800 a year of these go into a robot's arm joints. The shaft carries the motor's magnets and turns a strain wave reducer at up to 4,000 rpm, with 0.8 N m at the peak. All depths run from the joint's output face.

- Wave generator: 14 H7 bore, from 32.4 to 38.9
- Ball bearings 6802 (15 × 24 × 5): from 40.9 and from 66.9
- Magnet ring: bore 33, from 49.4 to 63.4, bonded, fitted from the output side
- Encoder ring: bore 14, 1.5 wide, from 72.9, bonded
- Circuit board: from 75.9; do not touch it

A fixed-length cable tube, 11 mm outside, runs through the middle and turns a hundred times slower. Nothing may exceed 41 mm across. The joint is closed and greased.

Everything sits on one axis and has to run true, so this is a single turned piece. The torque is small, and 7075-T6 keeps the rotor light, which helps at 4,000 rpm.

The cable tube sets the bore at 11.8 mm, 0.4 mm clear all round. The wave generator's seat is 14.05 mm, a press fit in its bore that carries the torque without a key. The wall under it is 1.1 mm.

From there the diameters step up to the middle, so each part slides on from its own end. The two 15 mm journals end at 17.5 mm shoulders, which touch only the bearings' inner rings. The magnet ring slips over a 32.96 mm seat and stops against a collar 1.5 mm high. Behind the rear bearing a 13.96 mm seat takes the encoder ring. The shaft ends at 74.4, which leaves 1.5 mm to the board. It is turned from both ends and left bare, so that no coating alters the fits.

CAD program (CadQuery, mm):

```python
"""Size 17 rotor shaft."""

import cadquery as cq

LEAD_IN = 0.4
SLIP = 0.04  # off a pilot or a bonded shaft
BREAK = 0.3
ROTOR_BEARING = dict(bore=15, land=17.5, width=5)  # ISO 15, 6802; seat N7
CODE_RING = dict(bore=14, width=1.5, gap=1.5)  # gap: from the board to each ring or disc, over a chip 1 high at most
MOTOR = dict(stack=10, length=19, bore=33)
GENERATOR_SEAT = 14.05  # in the wave generator's 14 H7 bore: holds 4 N m at least, against 0.8 N m peak
CABLE_TUBE = (9, 11)

# Depths below the origin
shoulder, cup, teeth = 11, 21.4, 6.5
head = (MOTOR["length"] - MOTOR["stack"]) / 2
spline = shoulder + cup
wall = spline + teeth
stack = wall + 8 + head
end = stack + MOTOR["stack"] + head + 3
front, rear = wall + 2, end - 2
board_seat = rear + 9
code_seat = board_seat - CODE_RING["gap"] - CODE_RING["width"]
last = stack + MOTOR["stack"] + 2
tail = code_seat + CODE_RING["width"]

# Diameters
seat, journal, land = MOTOR["bore"] - SLIP, ROTOR_BEARING["bore"], ROTOR_BEARING["land"]
bore = CABLE_TUBE[1] + 0.8
code_ring_seat = CODE_RING["bore"] - SLIP

# Half section as (diameter, depth)
profile = [
    (bore, spline),
    (GENERATOR_SEAT - 2 * BREAK, spline),
    (GENERATOR_SEAT, spline + BREAK),
    (GENERATOR_SEAT, wall),
    (journal - 2 * BREAK, wall),
    (journal, wall + BREAK),
    (journal, front + ROTOR_BEARING["width"]),
    (land, front + ROTOR_BEARING["width"]),
    (land, stack - 2),
    (seat - 2 * LEAD_IN, stack - 2),
    (seat, stack - 2 + LEAD_IN),
    (seat, last),
    (seat + 3, last),
    (seat + 3, last + 1.5),
    (land, last + 1.5),
    (land, rear),
    (journal, rear),
    (journal, code_seat - BREAK),
    (journal - 2 * BREAK, code_seat),
    (code_ring_seat, code_seat),
    (code_ring_seat, tail),
    (bore, tail),
]

shaft = (
    cq.Workplane("XZ")
    .polyline([(d / 2, -depth) for d, depth in profile])
    .close()
    .revolve(360, (0, 0, 0), (0, 1, 0))
)

result = shaft
```
